A cable loops from a robot's hip to its thigh and must be held where it reaches the thigh, so that its plug takes no pull.

- The thigh is an aluminium sleeve 84 mm across. No holes may be added to it.
- The only free spot is a land 9 mm high at the back, between two windows. The upper window is 54 mm wide and the lower one 30 mm.
- The cable runs down the middle of the back, in a sleeve 4.9 mm thick. An ordinary cable tie, 2.5 mm wide and about 1 mm thick, holds it.
- The tie must be replaceable.
- The leg turns ±58° above this point. A snag may pull with 50 N.
- 400 a year.

With no holes allowed, the holder is bonded on, and it needs as much foot as the land offers. It is a curved strip 8.4 mm high and 32 mm wide that follows the sleeve's round and is only about 1.2 mm thick.

In the middle a bridge 6 mm wide rises 3 mm from the sleeve. Under it runs a slot 3.4 mm high and about 1.4 mm deep, which passes the 2.5 × 1 mm tie. The slot is 16 mm long and breaks out through the thin strip on both sides of the bridge, so a new tie can be threaded with the saddle in place. The bridge itself is 1.6 mm thick.

About 215 mm² is left to bond, so a 50 N snag loads the adhesive with only 0.23 MPa if it pulls evenly. It doesn't: the cable's middle lies 3 + 2.45 = 5.45 mm off the sleeve, so a pull along the cable also tips the saddle with 50 × 5.45 = 273 N mm. Shared by the whole foot, that peels one edge with 0.75 MPa. But the thin strip bends, and if only the 6 mm under the bridge hold, it is about 4.1 MPa. That is a lot for adhesive on PA12, so the foot is roughened and bonded with toughened epoxy, and a bonded sample must hold 50 N along the cable before the rest are made.

It is printed from PA12 powder, which makes the curve and the undercut slot in one piece without a tool.

The model, in FreeCAD:

```python
"""Cable saddle. Bonded to the thigh sleeve; a tie passes under its bridge.
The origin is on the sleeve's axis, 47.5 mm above the middle of the land; x points forward and z up."""

import FreeCAD as App
import Part
from FreeCAD import Vector

BOND = 0.05  # play of bonded seats
THIGH_D = 84
SADDLE_Z, SADDLE_H = -47.5, 3


def block(x0, x1, y0, y1, z0, z1):
    return Part.makeBox(x1 - x0, y1 - y0, z1 - z0, Vector(x0, y0, z0))


def disc(d, z0, z1):
    return Part.makeCylinder(d / 2, z1 - z0, Vector(0, 0, z0))


r = THIGH_D / 2
bottom, top = SADDLE_Z - 4.2, SADDLE_Z + 4.2

land = disc(THIGH_D + 2.4, bottom, top).common(block(-r - 2, 0, -16, 16, bottom, top))

bridge = block(-r - SADDLE_H, 0, -3, 3, bottom, top)
corners = [e for e in bridge.Edges
           if e.BoundBox.ZLength > 1 and e.CenterOfMass.x < -r]
bridge = bridge.makeFillet(1, corners)

saddle = land.fuse(bridge).removeSplitter()
saddle = saddle.cut(disc(THIGH_D + BOND, bottom - 1, top + 1))
saddle = saddle.cut(block(-r - 1.4, 0, -8, 8, SADDLE_Z - 1.7, SADDLE_Z + 1.7))

result = saddle.removeSplitter()
Part.show(result)
```
